- Upper outer face of the short fixed wing piece between a drone's pod and its detachable left wing.
- Datum: aircraft's centre plane, and the point on it where both leading edges would meet. It lies 326 aft of the pod's nose face and 129 above the line where the pod's shells part.
- From there the wing runs outward 3° down, and is set 2.3° nose up. The sizes below follow the wing.
- At 585 out it must match the outer wing: leading edge 171 aft, trailing edge 755 aft, section 64 thick.
- At 190 out stands the first rib: section from 56 to 829 aft, 74 thick.
- Inboard it ends at the pod's curved flank, about 103 to 135 out. A glass-tape fillet covers that joint later.
- A carbon ply, 0.2 thick, is laid wet into it and takes all the load. Face, bond and ply together may be 0.6.
- It meets the lower face along the leading edge, under tape. At the trailing edge the upper and lower skins are glued together, so this face's outside stands 0.68 above the middle there.
- Sun, rain, −20 to +40 °C; 60 a year, without laminating moulds.

This face only has to give the carbon its shape, and then protect it. The ply and its bond leave room for about 0.3 mm.

Polycarbonate film of 0.3, drawn into a hollow tool and routed to outline, ends at 0.28. It is tough enough for handling and takes paint, but it is too limp to hold its shape alone: where 100 of it juts out, it sags by about 18 under its own weight and the wet carbon's. So it must lie in its tool again until the carbon has cured. A release film between them catches any resin that runs over the face's edge, so that tool needs no laminating mould's sealed and polished surface.

The surface is drawn through three sections with straight lines between them: the seam, the rib at 190 and one inside the pod. Inboard of the rib the leading edge runs forward into the pod.

The root is trimmed along the pod's own curve with a gap of 0.6, so the piece never has to be forced against the flank; the fillet hides the gap. At the seam it stops 0.8 short of the outer wing, so the two skins' edges don't touch.

The model, in CadQuery:

```python
"""Left upper stub. Its origin is the point where both leading edges would meet; x runs out along the wing, y aft and z up (u, v and w below).
These axes are tilted with the wing: WING places them on the pod, whose own y starts at its nose face and whose z starts at the winglets' tips."""

import math
import cadquery as cq

BUTT = 0.08
POD_ROWS = [(0, 130, 322, 572, 3, 2.3), (150, 143, 297, 606, 3.2, 2.9), (370, 151, 281, 636, 3.6, 3.5), (600, 153, 280, 644, 3.8, 3.8),
            (850, 151, 294, 630, 3.6, 3.8), (1080, 141, 330, 602, 3.2, 3.3), (1280, 108, 364, 568, 2.6, 2.7), (1390, 76, 389, 541, 2, 2)]
MID = 465  # the shells' parting, and the thrust line
POD_LEAN = math.tan(math.radians(1))
WING_AT, INCIDENCE, ANHEDRAL, SWEEP = (0, 326, 594), 2.3, 3, 16.3
SEAM, SEAM_GAP = 585, 0.8
STUB_IN, STUB_KNEE = 80, 190
TRAIL = {STUB_IN: 850, SEAM: 755}  # v of the trailing edge
THICKNESS, ROOT_THICKNESS, CAMBER, REFLEX_AT = 0.11, 0.095, 0.17, 0.72
FLARE_V = 24  # how the stub's leading edge flares into the pod
SKIN = 0.6
SKIN_FACE = 0.28
ROOT_GAP = 0.6


def solve(f, low, high):
    """Where f changes its sign between low and high."""
    sign = f(low) > 0
    for _ in range(36):
        middle = (low + high) / 2
        low, high = (middle, high) if (f(middle) > 0) == sign else (low, middle)
    return low


def smooth(rows, s):
    """The row at s, on smooth curves through rows that are sorted by their first size."""
    k = min(max(sum(r[0] <= s for r in rows) - 1, 0), len(rows) - 2)
    a, b, before, after = rows[k], rows[k + 1], rows[max(k - 1, 0)], rows[min(k + 2, len(rows) - 1)]
    h = b[0] - a[0]
    t = (s - a[0]) / h
    return [(1 + 2 * t) * (1 - t) ** 2 * a[i] + t * (1 - t) ** 2 * h * (b[i] - before[i]) / (b[0] - before[0]) + t * t * (3 - 2 * t) * b[i] + t * t * (t - 1) * h * (after[i] - a[i]) / (after[0] - a[0]) for i in range(1, len(a))]


def pod_x(y, z, off=0.0):
    """Half width of the pod's upper half at y and z, off outside the skin."""
    half, belly, crown, above, below = smooth(POD_ROWS, y)
    half, high = half + off, crown - MID + off
    r = min(abs(z - MID) / high, 1)
    return (half - POD_LEAN * high * r) * (1 - r ** above) ** (1 / above)


WING = cq.Location(WING_AT) * cq.Location((0, 0, 0), (1, 0, 0), -INCIDENCE) * cq.Location((0, 0, 0), (0, 1, 0), ANHEDRAL)


def lead(u):
    return u * math.tan(math.radians(SWEEP))


def trail(u):
    return TRAIL[STUB_IN] + (TRAIL[SEAM] - TRAIL[STUB_IN]) * (u - STUB_IN) / (SEAM - STUB_IN)


def foil(t, chord, share):
    """v and w on the upper face; t is the root of the share of the chord."""
    s = t * t
    half = 5 * share * (0.2969 * t - 0.126 * s - 0.3516 * s ** 2 + 0.2843 * s ** 3 - 0.1036 * s ** 4)
    return chord * s, chord * (CAMBER * s * (1 - s) * (REFLEX_AT - s) + half) + (SKIN + BUTT) * s


def wing_point(u, t, inward=0.0):
    """A point on the wing's upper face, or inward from it."""
    if STUB_IN < u < STUB_KNEE or STUB_KNEE < u < SEAM:
        a, b = (STUB_IN, STUB_KNEE) if u < STUB_KNEE else (STUB_KNEE, SEAM)
        p, q = wing_point(a, t, inward), wing_point(b, t, inward)
        return p + (q - p) * ((u - a) / (b - a))
    front = lead(u) - (FLARE_V if u <= STUB_IN else 0)
    chord = trail(u) - front
    share = THICKNESS if u >= SEAM else ROOT_THICKNESS
    v, w = foil(t, chord, share)
    if t >= 1:
        return cq.Vector(u, front + v, w - inward)
    (v0, w0), (v1, w1) = foil(t - 1e-4, chord, share), foil(t + 1e-4, chord, share)
    normal = cq.Vector(0, w1 - w0, v0 - v1).normalized()
    return cq.Vector(u, front + v, w) + normal * inward


def wing_curve(u, inward=0.0, seam=0.0):
    """From seam off the leading edge to the trailing edge."""
    ts = [k / 12 for k in range(13)]
    points = [wing_point(u, t, inward) for t in ts]
    points[0] = points[0] + cq.Vector(0, 0, seam)
    return cq.Edge.makeSpline(points, parameters=ts)


def wing_w(u, v, inward=0.0):
    if v <= wing_point(u, 0, inward).y:
        return 0.0
    return wing_point(u, solve(lambda t: wing_point(u, t, inward).y - v, 0, 1), inward).z


def band(u):
    """The closed section of the skin's face at u."""
    outer, inner = wing_curve(u, 0, BUTT), wing_curve(u, SKIN_FACE, BUTT)
    return cq.Wire.assembleEdges([
        outer,
        cq.Edge.makeLine(outer.endPoint(), inner.endPoint()),
        inner,
        cq.Edge.makeLine(inner.startPoint(), outer.startPoint()),
    ])


def root_line():
    """In plan, the points along which a stub's skin meets the pod."""
    def outside(u, v):
        gaps = []
        for inward in (0, SKIN):
            w = wing_w(u, min(v - (4 if v < 50 else 0), trail(u)), inward)
            x, y, z = (WING * cq.Location((u, v, w))).toTuple()[0]
            gaps.append(x - pod_x(y, z, ROOT_GAP))
        return min(gaps)
    vs = [-20, 0, 18, 29, 40, 55, 75, *range(100, 900, 60)]
    return [(solve(lambda u: outside(u, v), STUB_IN + 1, STUB_KNEE), v) for v in vs]


root = root_line()
pod_side = (
    cq.Workplane("XY", origin=(0, 0, -100))
    .spline(root)
    .lineTo(0, root[-1][1])
    .lineTo(0, root[0][1])
    .close()
    .extrude(200)
)

skin = cq.Solid.makeLoft([band(u) for u in (STUB_IN, STUB_KNEE, SEAM - SEAM_GAP)], True)
result = cq.Workplane(obj=skin).cut(pod_side)
```
